Adjustable dogs on the front of a grinding machine's table reverse its stroke. Each of two dogs needs a projection that strikes the pin of the reversing lever.

- The dog is a steel block 22 mm thick with a reamed 8 mm hole through its middle. All distances are from its front face and this hole's axis.
- The lever's pin is upright and 8 mm thick. Its axis stands 14 mm in front of the face, or up to 14.6 mm as the lever swings, and its top is 5.7 mm above the hole's axis.
- The lever normally yields at up to 100 N. If it jams, the table pulls with 1470 N (10 bar on a 50 mm piston with a 25 mm rod).
- It must not work loose under repeated blows, in coolant mist and grinding dust.
- Two per machine, 60 a year.

This is a short cantilever that takes blows, so I turn it from 42CrMo4 bar and press it in. The 8.03 mm shank goes 14 mm into the 8 mm hole, and there is no thread to shake loose. A small shoulder stops it at the dog's face.

The striking part is 9 mm thick and 22 mm long. The lever pin's far side comes to 18.6 mm, so it always meets the plain cylinder. The cylinder's top lies 4.5 mm above the axis, below the lever pin's top at 5.7 mm, so the two cross fully. A head 12 mm across and 8 mm long ends it.

The worst section is the shank at the dog's face. In a jam it sees 1470 x 14 / 51 = about 400 MPa. Mild steel yields at some 235 MPa and would bend; toughened 42CrMo4 stands it.

The part in OpenSCAD (millimetres):

```openscad
// Dog pin.

$fn = 96;

DOG_PIN_D = 9;
edge = 0.5;  // chamfer at both ends

// The profile of a shaft: [diameter, z at which it ends] for each step, with both ends chamfered.
module stepped(start, steps, edge = edge) {
    n = len(steps);
    first = steps[0][0] / 2;
    last = steps[n - 1][0] / 2;
    z = steps[n - 1][1];
    shoulders = [
        for (k = [0 : 1 : n - 2], d = [steps[k][0], steps[k + 1][0]])
            [d / 2, steps[k][1]]
    ];

    polygon(concat(
        [[0, start], [first - edge, start], [first, start + edge]],
        shoulders,
        [[last, z - edge], [last - edge, z], [0, z]]
    ));
}

rotate_extrude()
    stepped(-14, [[8.03, 0], [DOG_PIN_D, 22], [12, 30]]);
```
